A square aluminium bar that joins two measuring cameras has to stand above a shelf in a robot's nose. Two of these parts hold it up.

- Shelf top to the bar's flat underside: 90.9 mm.
- The shelf is 3 mm sheet with a 6.6 mm hole under each part, reached from below. The bar must come off with its supports for repair.
- The bar is 6061, 25.4 mm wide, with 2 mm walls.
- A computer's foot flange ends 16 mm from the part's axis.
- A push of 100 N on a camera can come from any side. The cameras sit 144 mm above the shelf, each 120 mm outboard of the nearer part; the two parts stand 196 mm apart.

Quantity: 300 a year. Indoors to the robot, but shaken all day.

The top stays with the bar and the foot must come off the shelf, so the top is welded and the foot takes an M6 screw from below. That makes it a plain length of 6061 round bar, sawn square at 90.9 mm and tapped 15 mm deep at one end only.

Diameter is 15.9 mm. A level push square to the bar is the worst: the camera's overhang puts 100 N × 316/196 = 161 N on the nearer leg. Taken at the camera's height of 144 mm, 23.2 Nm on 393 mm³ gives 59 MPa at the foot, low enough even for metal softened by the weld. The bar also leaves about 5 mm of metal round the M6 thread and a foot broad enough to stand square on thin sheet. It clears the computer's flange by 8 mm and fits within the tube's 25.4 mm, with room for a weld all round.

The part in FreeCAD (millimetres):

```python
"""Stereo leg."""

import FreeCAD as App
import Part
from FreeCAD import Vector

Z = Vector(0, 0, 1)
THICK = 3.04
PITCH = {2.5: 0.45, 3: 0.5, 4: 0.7, 5: 0.8, 6: 1, 8: 1.25, 10: 1.5, 12: 1.75, 16: 2}


def tapped(at, along, size, deep):
    return dict(at=Vector(*at), along=along, d=round(size - PITCH[size], 1), depth=deep + 3 * PITCH[size], tap=size, tap_depth=deep)


def drill(shape, holes):
    """Cuts holes from the piece being built. Threads stand at their major diameter."""
    for h in holes:
        sizes = [(h["d"], h["depth"]), (h["tap"], h["tap_depth"])]
        for d, depth in sizes:
            shape = shape.cut(Part.makeCylinder(d / 2, depth, h["at"], h["along"]))
    return shape


TUBE = 25.4
HALF = TUBE / 2
BEAM_Z = 480 + HALF
NOSE_SHELF_Z = BEAM_Z + HALF
NAVIGATOR_AT = Vector(0, -42, NOSE_SHELF_Z + THICK)
STEREO_AT = Vector(0, -80, 612)

POST_D = 15.875
STEREO_LEG_L = STEREO_AT.z - HALF - NAVIGATOR_AT.z

leg = Part.makeCylinder(POST_D / 2, STEREO_LEG_L)
leg = drill(leg, [tapped((0, 0, 0), Z, 6, 15)])

result = leg
Part.show(result)
```
